- Holds one end of a block of twelve 21700 cells in a drone's battery; a second holder takes the other end. 200 a year.
- Datum: the block's centre. Cells are up to 21.55 mm in diameter and weigh 70 g each, in six columns and two rows.
- Copper busbars, 0.3 mm thick, lie on the holder's outer face. They are welded to the cells through dimples 10 mm wide and 1 mm high.
- The block slides endways into a case. Inside, the case reaches 104.4 mm to one side of the datum, 76.4 mm to the other, and 32.9 mm down. Most of its roof is 36.9 mm up, but two lengthwise ribs, 2 mm wide, come down to 32.9 mm: one 57.5 mm from the datum toward the far side wall, one 11.5 mm toward the near one. The holder must keep the block at this place in it, 14 mm off the middle for the drone's balance.
- Each holder carries half the block, about 13 N at 3 g.
- Cells must not touch one another.

Twelve sockets at a 23 mm pitch set the form. Each is 22 mm wide and 6 mm deep, with a flared mouth so that all the cells start easily, and leaves a 1 mm wall between neighbours below the flare. A 1 mm lip stops the cell. Its 16 mm opening lets the busbar's dimple reach the terminal while the copper lies flat outside.

The rest is only what finds the case. One bar across and two upright ones, each 4 mm wide and 7 mm deep, end 0.3 mm short of the walls, the upright ones under the roof's two ribs. They keep the block in its place without filling the case.

I sinter it in a flame-retardant PA12, sockets up: no mould is needed, and the load is light. The reason for this powder is fire. The holder touches every cell and busbar, and plain PA12 would keep the cells apart but is not flame-retardant. The powder costs more and is more brittle, which matters little at 13 N. It can't stop a cell that is itself on fire. Its flame rating also belongs to a stated thickness, and the lip and the walls between sockets, at 1 mm, may be too thin to reach it. So before any holders are made, I'll burn sintered strips 1 mm thick, and take another powder if they don't go out by themselves.

The model, in CadQuery:

```python
"""Cell holder, sintered in flame-retardant PA12. The origin is the middle of its outer face, 36.1 mm from the block's centre; z points into the block, and x toward the nearer side wall."""

import cadquery as cq

PRINT_PLAY = 0.3
CASE_HALF = 92
CASE_H = 69
CASE_WALL = 1.6
CELL_POCKET = 22
CELL_PITCH = 23
PACK_Y = 14
HOLDER_T, HOLDER_LIP, HOLDER_FINS = 7, 1, (-2.5 * CELL_PITCH, 0.5 * CELL_PITCH)
PACK_Z = CASE_H / 2
CELL_GRID = [((i - 2.5) * CELL_PITCH, (j - 0.5) * CELL_PITCH) for i in range(6) for j in range(2)]

reach, high = CASE_HALF - CASE_WALL - PRINT_PLAY, PACK_Z - CASE_WALL - PRINT_PLAY
outline = (
    cq.Sketch()
    .rect(5 * CELL_PITCH, CELL_PITCH)
    .push(CELL_GRID)
    .circle(CELL_PITCH / 2 + 1)
    .reset()
    .push([(-PACK_Y, 0)])
    .rect(2 * reach, 4)
    .reset()
    .push([(x, 0) for x in HOLDER_FINS])
    .rect(4, 2 * high)
    .reset()
    .clean()
)
lead_in = cq.Solid.makeCone(CELL_POCKET / 2, CELL_POCKET / 2 + PRINT_PLAY, 1, pnt=cq.Vector(0, 0, -1))

holder = (
    cq.Workplane("XY")
    .placeSketch(outline)
    .extrude(HOLDER_T)
    .faces(">Z")
    .workplane(origin=(0, 0, 0))
    .pushPoints(CELL_GRID)
    .cboreHole(2 * 8, CELL_POCKET, HOLDER_T - HOLDER_LIP)
    .pushPoints(CELL_GRID)
    .cutEach(lambda loc: lead_in.moved(loc), useLocalCoords=True)
)

result = holder
```
